A beer tap's handle turns on a steel ball. This part holds the ball down in its seat and gives the pivot a smooth feel. Heights are from the ball's centre.

- Ball: 14 mm, stainless.
- Housing: a 14.5 mm bore, open at +5.
- Above: a rubber washer, 12.6 mm inside and 16.7 mm outside, lies across the housing's rim at +5 and presses down.
- The ball's stem is 7.5 mm thick and tilts 20° one way; this part may be fitted turned to any angle.
- Worst load: a 100 N pull on the handle drives the ball sideways with up to 1.4 kN, shared with the seat below.
- No grease; splashes of beer and cleaner.
- It may be replaced as a wear part.
- 30,000 a year.

Running dry on stainless calls for a slippery plastic, and acetal also moulds accurately at this volume. The outside is 14.3 mm, which leaves 0.1 mm of play all round in the housing. The top lies at +5, level with the rim, so the rubber presses on both.

The bore is 11.9 mm: the tilted stem needs 11.6 mm at that height, plus 0.3 mm. Below it a spherical band of 7 mm radius fits the ball from +3 to about +3.7. The underside is a flat ring 0.8 mm wide. It takes the moulding gate, away from the ball's seat, the rim and the sealing face.

The narrow band is the weak spot. Under the worst sideways load it can yield, which is accepted because the washer is cheap and lifts out.

CAD program (FreeCAD, mm):

```python
"""Ball washer."""

import FreeCAD as App
import Part
from FreeCAD import Vector
from math import cos, radians, tan

BOSS_TOP = 20
CUP_D = 14.5
PIVOT = 15
SWING = 20
BALL_D = 14
STEM_D = 7.5
WASHER_FROM = 3
WASHER_TOP = BOSS_TOP - PIVOT


def swept_d(z):
    """Diameter that the lever's stem needs at height z above the ball's centre, at full swing."""
    return 2 * z * tan(radians(SWING)) + STEM_D / cos(radians(SWING))


d, ball, hole = CUP_D - 0.2, BALL_D / 2, swept_d(WASHER_TOP) + 0.3
base = Vector(0, 0, WASHER_FROM)
height = WASHER_TOP - WASHER_FROM
washer = Part.makeCylinder(d / 2, height, base)
washer = washer.cut(Part.makeCylinder(hole / 2, height, base))
washer = washer.cut(Part.makeSphere(ball))

result = washer
Part.show(result)
```
